- A guard round the foot of a standing robot. It keeps dirt and hands out of the gap between the fixed base and the column that turns above it.
- Datum: the base's deck and the vertical axis.
- The base has a conical lip, 32 mm high and leaning in at 16.5°, with a radius of 452.8 mm at the deck. It has M6 threads, square to its face and 15.4 mm above the deck, at 3, 48, 138 and 177°, and again 180° on.
- The column's rim turns 208 mm above the deck, from 412 to 472 mm radius.
- A fixed post rises through the top. At 200 mm height it reaches 360 mm from the axis. A boss under the turning column passes 6 mm over its end.
- An oil drain ends at 419 mm radius, 43 mm up; it must stay covered but be reachable.
- The guard must come off with the robot in place.
- Two pieces go round each robot: 2,000 a year.

The robot can't be lifted off for an oil change, so the guard is two like halves, each with four screws into the lip.

I spin a full cone from a round blank of 2 mm DC01 steel, spot weld a flat ring of the same sheet onto its top, drill it in a jig, slit it and powder coat the halves. One spinning gives the sloping wall and the flat top together, and both halves match because they were one piece. Rolled half cones would have no flat top for spot welds: each would need its strip welded along the wall's edge.

The wall follows the lip's 16.5°, from about 909 mm across at the bottom to 790 at the top. It starts about 1 mm above the deck and ends 202 mm up, 6 mm below the turning rim. But the wall ends at 395 mm radius and the rim begins at 412, so the cone alone would leave a slot of about 18 mm: a finger could get in and be caught between the post and the column. The ring closes it. It runs from 366 to 430 mm radius, so it reaches 18 mm out under the rim, and leaves 4 mm of height there, too little for a finger.

The top turns inward by about 30 mm, which stiffens the edge. Its opening has a radius of 365 mm, so the post has 5 mm of room. The drain ends about 20 mm inside the wall. Slitting leaves a 3 mm gap at each seam.

The model, in FreeCAD:

```python
"""One half of the shroud. Z is the vertical axis, and z = 0 lies 106 mm below the base's deck."""

import FreeCAD as App
import Part
from FreeCAD import Vector
from math import cos, radians, sin, tan

CLEAR = 6.6  # M6
O, Z = Vector(0, 0, 0), Vector(0, 0, 1)


def polar(r, angle, centre=(0, 0)):
    return centre[0] + r * cos(radians(angle)), centre[1] + r * sin(radians(angle))


def outline(corners):
    """A face in the XZ plane through corners (u, v) or (u, v, radius)."""
    points, turns = [Vector(c[0], 0, c[1]) for c in corners], []
    for k, (p, corner) in enumerate(zip(points, corners)):
        if len(corner) < 3:
            turns.append([p])
            continue
        a, b = (points[k - 1] - p).normalize(), (points[(k + 1) % len(points)] - p).normalize()
        half, r = a.getAngle(b) / 2, corner[2]
        middle = (a + b).normalize()
        turns.append([p + a * (r / tan(half)), p + middle * (r / sin(half) - r), p + b * (r / tan(half))])
    edges = []
    for turn, following in zip(turns, turns[1:] + turns[:1]):
        if len(turn) == 3:
            edges.append(Part.Arc(*turn).toShape())
        if (turn[-1] - following[0]).Length > 1e-6:
            edges.append(Part.LineSegment(turn[-1], following[0]).toShape())
    return Part.Face(Part.Wire(edges))


def turned(profile):
    """Revolves a profile of (radius, height) about Z."""
    return outline(profile).revolve(O, Z, 360)


DECK_Z = 106
CONE_R, CONE_SLOPE, CONE_TOP, CONE_T = 455, 16.5, 308, 2
CONE_GAP = 3
CONE_SCREW_ANGLES, CONE_SCREW_Z = (3, 48, 138, 177), 122  # from each seam


def cone_r(z):
    """The outside of the shroud."""
    return CONE_R - (z - DECK_Z) * tan(radians(CONE_SLOPE))


def cone_normal(angle):
    return Vector(*polar(cos(radians(CONE_SLOPE)), angle), sin(radians(CONE_SLOPE)))


def cone_point(angle, under=0, z=CONE_SCREW_Z):
    return Vector(*polar(cone_r(z), angle), z) - cone_normal(angle) * under


CONE_HOLE_R, CONE_BEND = 365, 6
CONE_HEM = (cone_r(DECK_Z + 1.5), DECK_Z + 1.5)
SHROUD = [CONE_HEM, (cone_r(CONE_TOP), CONE_TOP, CONE_BEND + CONE_T), (CONE_HOLE_R, CONE_TOP), (CONE_HOLE_R, CONE_TOP - CONE_T),
          (cone_r(CONE_TOP - CONE_T) - CONE_T / cos(radians(CONE_SLOPE)), CONE_TOP - CONE_T, CONE_BEND), polar(-CONE_T, CONE_SLOPE, CONE_HEM)]
# The ring reaches out under the column's rim. It is drawn 0.05 mm into the flat top, as its spot welds join them
RING_R0, RING_R1, RING_Z = 366, 430, CONE_TOP - 0.05
SHROUD_RING = [(RING_R0, RING_Z), (RING_R1, RING_Z), (RING_R1, RING_Z + CONE_T), (RING_R0, RING_Z + CONE_T)]

shroud = turned(SHROUD).fuse(turned(SHROUD_RING)).removeSplitter()
half_space = Part.makeBox(1000, 500, 400, Vector(-500, CONE_GAP / 2, 0))
shroud = shroud.common(half_space)

screw_holes = [Part.makeCylinder(CLEAR / 2, CONE_T + 3, cone_point(a, under=CONE_T + 2), cone_normal(a)) for a in CONE_SCREW_ANGLES]

result = shroud.cut(screw_holes)
Part.show(result)
```
